Torque from a customer's reducer has to reach a track sprocket. Design the shaft between them, for 400 a year (two in each machine).

Zero is the outer face of the 4 mm pad on the bracket, positive toward the sprocket. Two bearings, 20 mm bore and 12 mm wide, sit at 17 to 29 and 43 to 55 mm; their inner rings are 27 mm across. A 4 mm spacer ring follows, then the sprocket's hub from 59 to 87 mm, with a 20 mm bore and a 6 mm keyway. Hub, spacer and outer bearing must be clamped endways from the hub's end. On the other side, the hollow-shaft reducer has a 20 mm bore, a 6 mm key and a hub up to 80 mm deep, and the shaft must reach -140 mm to serve it.

It transmits 60 N m both ways. The track pulls 1.2 kN sideways at 55 mm. The reducer's end is exposed to weather.

Both hubs and the bearings have 20 mm bores, so the diameter is given; the question is whether it suffices. Torsion is 60 N m / 1,571 mm³ = 38 MPa, and the track pulls only 6 mm outside the outer bearing's centre. C45 carries that with room for the keyseats' weakening.

I turn it 226.5 mm long and grind it: 20.01 mm under the bearings for a light press, 19.98 elsewhere so that reducer and hub slide on. A collar, 25 mm across from 29 to 43 mm, spaces the bearings and takes the clamping force while staying within the inner rings.

The hub's end has an M6 thread. The shaft stops 0.5 mm inside the hub, so a retainer there clamps the hub and not the shaft.

Keyseats are 3.5 mm deep: 25 mm long in the hub, and 32 mm long starting 10 mm from the shaft's tip. The steel is bare and needs oil until a reducer covers it; beside an 80 mm hub, some 50 mm next to the bracket stays open to the weather. Rain washes oil off there and the shaft would rust, so I specify a coat of wax on all that the hub leaves open, brushed on once the reducer is in place and renewed whenever it wears off. The customer fits the reducer, so the machine's manual must ask for both.

The model, in CadQuery:

```python
"""Stub shaft."""

import math
import cadquery as cq

EDGE = 0.5  # lead-in on turned edges
FINE_EDGE = 0.3  # on narrow faces
SLIP = 0.02  # taken off the shaft where a hub slides on
GRIP = 0.04  # a keyseat is this much narrower than its key
SEAT_GRIP = 0.01  # k5 under a bearing
BEARING_6004 = (20, 42, 12)
KEY_W = 6
KEY_SEAT = 3.5
M5, M6, M8, M10, M12 = 5, 6, 8, 10, 12
TAP_DRILL = {M5: 4.2, M6: 5, M8: 6.8, M10: 8.5, M12: 10.2}
TUBE_W = 40
PLATE_T = 6
SHORT_RAIL_Y = 270
BRACKET_Y = SHORT_RAIL_Y + TUBE_W / 2  # inner face
PAD_T = 4
AXLE_SHORT = 0.5  # an axle ends inside what its bolt clamps
END_DEPTHS = {M6: (16, 20), M8: (18, 22), M10: (22, 27)}  # of thread and drill in the end of an axle or shaft
HOUSING_Y = BRACKET_Y + PLATE_T + PAD_T
SHAFT_SEATS = (17, 43)  # inner faces of the two bearings
SHAFT_CLAMP = SHAFT_SEATS[1] + BEARING_6004[2]
SHAFT_D, COLLAR_D = BEARING_6004[0], 25  # the stub is 20 h7, for a hollow-shaft reducer
SHAFT_TIP = 160 - HOUSING_Y  # bare steel; what the reducer leaves open is waxed once it is on
STUB_KEY_L, STUB_KEY_Z = 32, SHAFT_TIP + 26
SPACER_L = 4
HUB_START = SHAFT_CLAMP + SPACER_L
HUB_L = 28
HUB_KEY_L = 25
HUB_KEY_Z = HUB_START + HUB_KEY_L / 2
SHAFT_END = HUB_START + HUB_L - AXLE_SHORT


def chamfered(corners):
    """Corners (diameter, z) or (diameter, z, chamfer) of a half section, as plain points (diameter, z)."""
    points = []
    for before, (d, z, *edge), after in zip(corners[-1:] + corners[:-1], corners, corners[1:] + corners[:1]):
        if not edge:
            points.append((d, z))
            continue
        for other in (before, after):
            share = edge[0] / math.hypot((other[0] - d) / 2, other[1] - z)
            points.append((d + (other[0] - d) * share, z + (other[1] - z) * share))
    return points


def turned(corners):
    points = [(d / 2, z) for d, z in chamfered(corners)]
    return cq.Workplane("XZ").polyline(points).close().revolve(360, (0, 0, 0), (0, 1, 0))


def tapped_section(d, thread, depth):
    """A blind tapped hole down from z = 0, with the point of a 118 degree drill."""
    core = TAP_DRILL[d]
    return [(0, -depth - core / 2 / math.tan(math.radians(59))), (core, -depth),
            (core, -thread), (d, -thread), (d, -EDGE), (d + 2 * EDGE, 0), (0, 0)]


def end_thread(d):
    return turned(tapped_section(d, *END_DEPTHS[d]))


COLLAR_START = SHAFT_SEATS[0] + BEARING_6004[2]
SEAT_START, SEAT_END = SHAFT_SEATS[0] - 1, SHAFT_CLAMP + 1
STUB_SHAFT = [(0, SHAFT_TIP), (SHAFT_D - SLIP, SHAFT_TIP, 2 * EDGE), (SHAFT_D - SLIP, SEAT_START - 1), (SHAFT_D + SEAT_GRIP, SEAT_START),
              (SHAFT_D + SEAT_GRIP, COLLAR_START), (COLLAR_D, COLLAR_START, FINE_EDGE), (COLLAR_D, SHAFT_SEATS[1], FINE_EDGE),
              (SHAFT_D + SEAT_GRIP, SHAFT_SEATS[1]), (SHAFT_D + SEAT_GRIP, SEAT_END), (SHAFT_D - SLIP, SEAT_END + 1),
              (SHAFT_D - SLIP, SHAFT_END, EDGE), (0, SHAFT_END)]
KEYSEATS = [(STUB_KEY_Z, STUB_KEY_L), (HUB_KEY_Z, HUB_KEY_L)]
KEYSEAT_W, KEY_FLOOR = KEY_W - GRIP, SHAFT_D / 2 - KEY_SEAT  # P9

shaft = turned(STUB_SHAFT)
for z, length in KEYSEATS:
    keyseat = cq.Workplane("YZ", origin=(KEY_FLOOR, 0, z)).slot2D(length, KEYSEAT_W, 90).extrude(KEY_W)
    shaft = shaft.cut(keyseat)
shaft = shaft.cut(end_thread(M6).translate((0, 0, SHAFT_END)))

result = shaft
```
